The rotor core of a ten-pole servo motor is 50 mm long and built from thin sheets, 100 to a motor, so about two million a year. Design the sheet. All sheets are alike.

They are handled as two packs of 50, which must hold together without glue and be pressed onto a shaft seat of 36.05 mm +0.011/0. The two packs meet back to back. Ten magnets stand around each pack, evenly spaced. They are 18 mm wide, their undersides are curved to a radius of 32.54 mm, and they need to be kept on pitch while the resin sets.

The finished rotor weighs about 1.8 kg, turns at up to 3,000 rpm and is balanced to G2.5 by adding putty within the core's own length. Peak torque is 21.5 N m.

M400-50A in 0.5 mm suits a progressive die. Five half-sheared pegs, 2.5 mm across and 0.25 mm high, press into the next sheet's pits with 0.02 mm of interference and hold the pack. They end up on one face only, so the two packs can meet on their flat sides. A die that also stacks the sheets would press these last pegs into the next pack too, and the packs would come apart only if one sheet in 50 had holes right through in place of its pegs and pits. To keep all sheets alike, the die lets them out singly and the same way round. A press beside it takes 50 at a time on a mandrel, with a pin through one of the 5 mm holes, and pushes them together: 40,000 packs a year, or some 160 a working day.

The rim is 65 mm across, with ten nibs 1.8 mm wide and 0.8 mm high that fit between the magnets and set their pitch.

The bore is 36 ±0.035 mm, which leaves 0.015 to 0.096 mm of press on the seat.

Ten 5 mm holes on a 49 mm circle take the putty. G2.5 at 3,000 rpm allows 8 µm x 1.8 kg = 14 g mm in all, about 7 an end; 15 mm of putty in a single hole corrects some 14. The holes leave 4 mm of steel to the bore.

The part in build123d (millimetres):

```python
"""Rotor lamination."""

from math import cos, radians, sin
from build123d import *

SHEET = 0.5
INTERLOCK_D, INTERLOCK_H, INTERLOCK_FIT = 2.5, 0.25, 0.02  # half-sheared pegs, pressed into the next sheet's pits after the die, 50 sheets at a time
POLES = 10
CORE_D = 65
SEAT_D = 36
NIB_W, NIB_H = 1.8, 0.8
BALANCE_CIRCLE, BALANCE_HOLE = 49, 5
CORE_INTERLOCK_CIRCLE = 57


def polar(r, angle):
    return r * cos(radians(angle)), r * sin(radians(angle))


def circle_of(d, count, start=0):
    """The centres of holes that are evenly spaced on a circle."""
    return [polar(d / 2, start + k * 360 / count) for k in range(count)]


BALANCE_HOLES = circle_of(BALANCE_CIRCLE, POLES)
CORE_INTERLOCKS = circle_of(CORE_INTERLOCK_CIRCLE, POLES // 2, 180 / POLES)


def rotor_outline():
    """A round with a nib between each two magnets."""
    with BuildSketch() as outline:
        Circle(CORE_D / 2)
        with PolarLocations(CORE_D / 2, POLES, 180 / POLES):
            RectangleRounded(2 * NIB_H, NIB_W, 0.3)
    return outline.sketch


def interlocked(outline, interlocks):
    """A punched sheet with pits in its underside and pegs on top."""
    with BuildPart() as sheet:
        extrude(outline, amount=SHEET)
        with BuildSketch(Plane.XY.offset(SHEET)):
            with Locations(*interlocks):
                Circle((INTERLOCK_D + INTERLOCK_FIT) / 2)
        extrude(amount=INTERLOCK_H)
        with Locations(*interlocks):
            Hole(INTERLOCK_D / 2, INTERLOCK_H)
    return sheet.part


with BuildPart() as lamination:
    add(interlocked(rotor_outline(), CORE_INTERLOCKS))
    Hole(SEAT_D / 2)
    with Locations(*BALANCE_HOLES):
        Hole(BALANCE_HOLE / 2)

result = lamination.part
```
